This hollow hub joins a servo motor's plain shaft to a gearbox's sun pinion. All positions are from the motor's mounting face, towards the gearbox.

- Motor shaft: 14 k6 × 30 mm, or 11 × 23 mm in a slit bush. The motor's pilot ends at 3 mm.
- Clamp ring: 17 mm bore, from 4 to 15 mm. A 2 mm pin points inward from it at 9.5 mm, its tip 7.5 mm from the axis, to keep the ring in place.
- Ball bearing: 20 mm bore, from 20 to 29 mm, inner ring 25 mm outside. It must be held both ways.
- Sun: 10.05 mm shank, 12.5 mm long; its teeth start at 44 mm.
- Carrier: a 19 mm bore surrounds the hub from 35.5 mm on, at a fifth of its speed.

It carries 16.7 Nm at up to 4,000 rpm. Quantity: 3,000 a year.

The motor end must flex and the sun end must hold a heavy press fit, so I use tempered 42CrMo4.

The 14.02 mm bore is 27 mm deep: the 14 mm shaft enters 26 mm and stops 1 mm short. Two crossed saw cuts, 1 mm wide and 13.5 mm long, make four fingers with 1.5 mm walls, which the clamp ring closes. A 2.3 mm hole on one of the slits takes the ring's pin.

A 24 mm collar stops the bearing on one side, and a retaining-ring groove holds it on the other. The seat is ground before slitting, while the hub is still stiff.

Ahead of the bearing the nose narrows to 17 mm, which leaves 1 mm all round inside the carrier. Its 10 mm bore is 13 mm deep for the sun's shank, with 3.5 mm of wall to carry the press fit. Both bores are turned in one chucking, so the sun runs true to the motor.

The model, in CadQuery:

```python
"""Input hub. Four fingers take the motor's shaft, the nose takes the sun; z = 0 on the hub's motor end, 4 mm from the motor's mounting face."""

import cadquery as cq

HOUSING_L = 50
NECK_L = 11
ADAPTER_L = 18
BEARING_OUT = 1
EDGE = 0.4
SUN_W = 15
SHANK_D = 10
RING_W = 14
BEARING_PRESS = 0.01
CLAMP_SLIP = 0.02
OUT_BEARING_W = 12
CARRIER_BEARING_W = 7
HUB_D = 20
IN_BEARING_W = 9
SHIM_T = 0.5
HUB_CLIP = (19, 1.2, 2.6, 4)  # DIN 471 20
CLIP_PLAY = 0.1  # on the side that bears no load
CARRIER_L = 30
SHOULDER_L = 2
RIM_L = 2
MOTOR_SHAFT = 14
MOTOR_SHAFT_L = 30
HUB_BORE = MOTOR_SHAFT + CLAMP_SLIP  # F7, for a k6 shaft
HUB_SETBACK, FINGER_D, FINGER_L, HUB_COLLAR_D, NOSE_D, NOSE_L = 4, 17, 14, 24, 17, 11
HUB_BORE_L = MOTOR_SHAFT_L + 1 - HUB_SETBACK
SLIT_W, SLIT_L = 1, 13.5
CLAMP_W = 11
CLAMP_PIN_HOLE = 2.3
OUT_BEARING_Z = BEARING_OUT - OUT_BEARING_W
SHOULDER_Z = OUT_BEARING_Z - SHIM_T
CARRIER_Z = SHOULDER_Z - SHOULDER_L - CARRIER_L
CARRIER_BEARING_Z = CARRIER_Z + RIM_L
RING_Z = CARRIER_BEARING_Z + CARRIER_BEARING_W
MESH_Z = RING_Z + RING_W / 2
SUN_Z = MESH_Z - SUN_W / 2
IN_BEARING_Z = -HOUSING_L - IN_BEARING_W
MOTOR_Z = -HOUSING_L - NECK_L - ADAPTER_L
HUB_Z = MOTOR_Z + HUB_SETBACK
HUB_L, HUB_SHOULDER = SUN_Z - HUB_Z, IN_BEARING_Z - HUB_Z
HUB_GROOVE = (HUB_CLIP[0], HUB_SHOULDER + IN_BEARING_W, HUB_CLIP[1] + CLIP_PLAY)

seat = HUB_D + BEARING_PRESS
finger = FINGER_D - CLAMP_SLIP
groove_d, groove_z, groove_w = HUB_GROOVE

# Half the turned section, from the motor end up the outside and back down the bore
section = [
    (HUB_BORE / 2 + EDGE, 0),
    (finger / 2 - EDGE, 0),
    (finger / 2, EDGE),
    (finger / 2, FINGER_L),
    (HUB_COLLAR_D / 2 - EDGE, FINGER_L),
    (HUB_COLLAR_D / 2, FINGER_L + EDGE),
    (HUB_COLLAR_D / 2, HUB_SHOULDER),
    (seat / 2, HUB_SHOULDER),
    (seat / 2, groove_z),
    (groove_d / 2, groove_z),
    (groove_d / 2, groove_z + groove_w),
    (seat / 2, groove_z + groove_w),
    (seat / 2, HUB_L - NOSE_L - EDGE),
    (seat / 2 - EDGE, HUB_L - NOSE_L),
    (NOSE_D / 2, HUB_L - NOSE_L),
    (NOSE_D / 2, HUB_L - EDGE),
    (NOSE_D / 2 - EDGE, HUB_L),
    (SHANK_D / 2 + EDGE, HUB_L),
    (SHANK_D / 2, HUB_L - EDGE),
    (SHANK_D / 2, HUB_BORE_L),
    (HUB_BORE / 2, HUB_BORE_L),
    (HUB_BORE / 2, EDGE),
]
hub = cq.Workplane("XZ").polyline(section).close().revolve(360, (0, 0, 0), (0, 1, 0))

# Two crossed slits part the four fingers
slit = cq.Workplane("XY").box(2 * HUB_COLLAR_D, SLIT_W, SLIT_L, centered=(True, True, False))
hub = hub.cut(slit).cut(slit.rotate((0, 0, 0), (0, 0, 1), 90))

# The clamp's pin goes through one side only
pin_hole = (
    cq.Workplane("ZY", origin=(-FINGER_D / 2, 0, CLAMP_W / 2))
    .circle(CLAMP_PIN_HOLE / 2)
    .extrude(-FINGER_D / 2)
)
hub = hub.cut(pin_hole)

result = hub
```
